- Rear half of a round motion-sensor housing, 1,600 a year, on a tower that is wiped with disinfectant and works in stray UV-C light.
- Datum: the housing's axis, at the front face of the steel plate that it's mounted on; z points to the front, y up.
- Front half: 80 mm outside, 2 mm wall, starting at z = 7 mm.
- An O-ring, 73 mm bore and 1.5 mm cord, seals inside that wall and wants a fifth of squeeze.
- Circuit board: 64 mm across, 1.6 mm thick, front face at z = 7, with 3.2 mm holes at x = ±27.
- Two 2.9 mm screws come from behind the plate at x = ±27, through the board, into the front half.
- The lead enters at y = -14, where the plate has a 17.6 mm hole. Its plug and sealing grommet need a 14 mm passage.
- Load: 50 N by hand on the front.

At 1,600 a year a small injection mould pays, and it makes the sealing faces in one shot. ASA stands up to UV better than ABS does, though its life in stray 254 nm light still has to be tested.

The dish has 2 mm walls and widens from 68 mm at the plate to 80 mm at the rim, which stops 0.2 mm short of the front half. A tongue goes on inside it, and where the tongue leaves the dish the plastic is about 3.4 mm thick. That ring cools last and can sink or pull the tongue out of round, so the O-ring's seat has to be measured on the first mouldings. The tongue's first millimetre centres the two halves with 0.15 mm play. Above that it steps in to 73.6 mm across, leaving 1.2 mm for the 1.5 mm cord: the fifth of squeeze asked for. The mould parts at the rim, so no parting line crosses that seat.

Two hollow bosses hold the board at z = 5.4 mm and guide the screws. A 17 mm collar runs 10 mm back through the plate and gives the lead's grommet a deep, round seat.

The part in CadQuery (millimetres):

```python
"""Sensor back."""

import cadquery as cq

BOARD_T = 1.6
BOARD_HOLE = 3.2
SENSOR_D = 80
SENSOR_BACK_D, SENSOR_SEAM, SENSOR_WALL = 68, 7, 2
SENSOR_SCREWS = 54
BOSS_D = 6
SENSOR_PLUG_Y = -14
SENSOR_PLUG_HOLE = 14
SENSOR_COLLAR_D = 17
SENSOR_COLLAR_H = 10
SENSOR_RIM_GAP, TONGUE_PLAY, TONGUE_PILOT, TONGUE_H, TONGUE_T = 0.2, 0.15, 1, 3.7, 1.2  # the back's tongue enters the front half
SEAL_GLAND = 1.2
SENSOR_RIM = SENSOR_SEAM - SENSOR_RIM_GAP
SEAL_SEAT_R = SENSOR_D / 2 - SENSOR_WALL - SEAL_GLAND


def sensor_dish():
    """The sensor's back as a solid, up to its rim."""
    return (
        cq.Workplane("XZ")
        .polyline([(0, 0), (SENSOR_BACK_D / 2, 0), (SENSOR_D / 2 - 0.1, SENSOR_RIM - 1.6), (SENSOR_D / 2, SENSOR_RIM), (0, SENSOR_RIM)])
        .close()
        .revolve(360, (0, 0, 0), (0, 1, 0))
    )


pilot, step, top, bore = SENSOR_D / 2 - SENSOR_WALL - TONGUE_PLAY, SENSOR_RIM + TONGUE_PILOT, SENSOR_RIM + TONGUE_H, SEAL_SEAT_R - TONGUE_T

# the tongue: a pilot for the front half, then the O-ring's seat with its lead-in
tongue = (
    cq.Workplane("XZ")
    .polyline([(0, SENSOR_RIM), (pilot, SENSOR_RIM), (pilot - 0.05, step), (SEAL_SEAT_R, step), (SEAL_SEAT_R - 0.05, top - 0.4), (SEAL_SEAT_R - 0.3, top), (0, top)])
    .close()
    .revolve(360, (0, 0, 0), (0, 1, 0))
)
hollow = (
    cq.Workplane("XZ")
    .polyline([(0, SENSOR_WALL), (SENSOR_BACK_D / 2 - 0.7, SENSOR_WALL), (bore - 0.1, SENSOR_WALL + 1.9), (bore, top), (0, top)])
    .close()
    .revolve(360, (0, 0, 0), (0, 1, 0))
    .edges("%CIRCLE and (not >Z)")
    .fillet(1)
)

boss = cq.Solid.makeCone(BOSS_D / 2 + 0.3, BOSS_D / 2 + 0.2, SENSOR_SEAM - BOARD_T)
screw_hole = cq.Solid.makeCone(BOARD_HOLE / 2, BOARD_HOLE / 2 + 0.1, SENSOR_SEAM - BOARD_T)
screws = cq.Workplane("XY").rarray(SENSOR_SCREWS, 1, 2, 1)

# a collar passes through the steel plate, and houses the lead's plug and grommet
collar_base = cq.Vector(0, SENSOR_PLUG_Y, -SENSOR_COLLAR_H)
collar = cq.Solid.makeCone(SENSOR_COLLAR_D / 2 - 0.12, SENSOR_COLLAR_D / 2, SENSOR_COLLAR_H, collar_base)
plug_hole = cq.Solid.makeCone(SENSOR_PLUG_HOLE / 2, SENSOR_PLUG_HOLE / 2 + 0.15, SENSOR_COLLAR_H + SENSOR_WALL, collar_base)

back = (
    sensor_dish()
    .union(tongue)
    .cut(hollow)
    .union(screws.eachpoint(lambda loc: boss.moved(loc), True))
    .edges("%CIRCLE")
    .filter(lambda e: abs(e.Center().z - SENSOR_WALL) < 0.01 and e.Length() < SENSOR_D / 2)
    .fillet(0.6)
    .cut(screws.eachpoint(lambda loc: screw_hole.moved(loc), True))
    .union(cq.Workplane(obj=collar))
    .cut(cq.Workplane(obj=plug_hole))
)

result = back
```
